A 15 mm aluminium table plate lies on the top frame of a steel cabinet and has to be held down at its four corners. The frame is 40 mm square tube. In each corner two tubes meet at right angles, and the table's M8 countersunk screw comes down 25 mm from the inner face of both. The screw reaches 10 mm below the plate.

Design what it screws into. Nothing may stand above the tubes' top face, on which the table rests. If somebody pushes hard against the guard on the table, one screw pulls upward with up to 500 N. The cabinet is painted as a whole. 160 a year.

A square lug in the corner, its top level with the tubes, needs no drilling in them. I make it 50 × 50 mm, so that the screw is in its middle and two edges touch the tubes for welding.

At 10 mm thick it takes the screw's whole reach, which is eight turns of M8 in steel. Bending is mild: if one weld carried the full 500 N at 25 mm, the lug would see 500 × 25 × 6 / (38 × 10²) = 20 MPa, counting only the straight part of the edge.

The corners have a 6 mm radius, which keeps the lug out of the spot where the frame's own welds meet. All four corners are alike, so it does not matter which way round the welder puts it. S235 plate, cut by laser and tapped through.

The model, in build123d:

```python
"""Table lug."""

from functools import cache
from build123d import *

LUG, LUG_T = 50, 10
UP = (0, 0, 1)
CUT = Mode.SUBTRACT


def facing(points, way):
    return [Plane(p, z_dir=way).location for p in points]


def slab(size, radius, z0, z1, at=(0, 0), mode=Mode.ADD):
    """A rectangle with round corners, from z0 to z1."""
    with BuildSketch(Plane.XY.offset(z0), mode=Mode.PRIVATE) as outline:
        with Locations(at):
            RectangleRounded(size[0], size[1], radius) if radius else Rectangle(size[0], size[1])
    extrude(outline.sketch, amount=z1 - z0, mode=mode)


def turned(*profile, mode=Mode.ADD):
    """Revolves a profile of (diameter, z) about the z axis."""
    with BuildSketch(Plane.XZ, mode=Mode.PRIVATE) as section:
        Polygon(*[(d / 2, z) for d, z in profile], align=None)
    revolve(section.sketch, Axis.Z, mode=mode)


@cache
def cutter(*profile):
    with BuildPart(mode=Mode.PRIVATE) as tool:
        turned((0, 0), *profile, (0, profile[-1][1]))
    return tool.part


def bored(points, way, *profile):
    """Holes of a profile of (diameter, z); each point is a mouth, and way points out of it."""
    tool = cutter(*profile)
    with Locations(*facing(points, way)):
        add(tool, mode=CUT)


def drilled(points, way, diameter, depth):
    bored(points, way, (diameter, 0), (diameter, -depth))


with BuildPart() as lug:
    slab((LUG, LUG), 6, -LUG_T, 0)
    drilled([(0, 0, 0)], UP, 8, LUG_T)

result = lug.part
```
